In a small clockwork motor, the outer end of the mainspring needs something fixed to pull on.

Measure along the motor's width from its middle plane, in mm. The two side plates are 0.3 thick with inner faces at ±3.2, and each has a 1.3 hole for this part. The part is put in from the + side, after the spring and the main gear and before the second plate closes the motor. The spring is a ribbon 3 wide, lying from -3.0 to 0, and ends in a loop of 1.9 bore. The main gear turns between +0.7 and +1.1, so the loop must not wander that way. The gear's rim passes 3.2 from the post's axis.

When someone forces the key, the loop pulls sideways with about 32 N. The motor is oiled and lives indoors. 30,000 a year.

The post is a short stepped pin, which a header makes from C10C wire without chips. It is zinc plated.

Where the loop sits it is 1.6 mm thick, so it slips easily down through the 1.9 mm loop of the spring that already lies there. From +0.05 mm on it grows to 2.3 mm. The loop cannot pass that shoulder, so it stays clear of the gear. The collar's own radius of 1.15 mm is well inside the 3.2 mm that the gear's rim leaves.

Both ends are 1.2 mm journals, 0.9 mm long and chamfered to find their holes as the motor is closed. The shoulders stand at ±3.05 mm, with 0.15 mm of play at each plate.

The 32 N act 1.85 mm from the middle of the nearer plate over a span of 6.7 mm. The bending is 32 × 1.85 × 4.85/6.7 = 43 N mm, or about 110 MPa in the 1.6 mm section. Headed steel takes that easily.

The model, in CadQuery:

```python
"""Spring post. Stands between the plates. Its shoulder keeps the spring's loop from the main gear."""

import cadquery as cq

LEAD_IN = 0.15
MOTOR_W, END_FLOAT = 6.4, 0.15
SHAFT_D = 1.2
JOURNAL_L = 0.9
POST_D = 1.6
POST_COLLAR_D = 2.3
DRUM_END = 0.05
INNER = MOTOR_W / 2
THRUST = INNER - END_FLOAT

shaft = cq.Workplane("XY").circle(SHAFT_D / 2).extrude(THRUST + JOURNAL_L, both=True).faces("<Z or >Z").edges().chamfer(LEAD_IN)
post = cq.Workplane("XY", origin=(0, 0, -THRUST)).circle(POST_D / 2).extrude(THRUST + DRUM_END)
collar = cq.Workplane("XY", origin=(0, 0, DRUM_END)).circle(POST_COLLAR_D / 2).extrude(THRUST - DRUM_END)

result = shaft.union(post).union(collar)
```
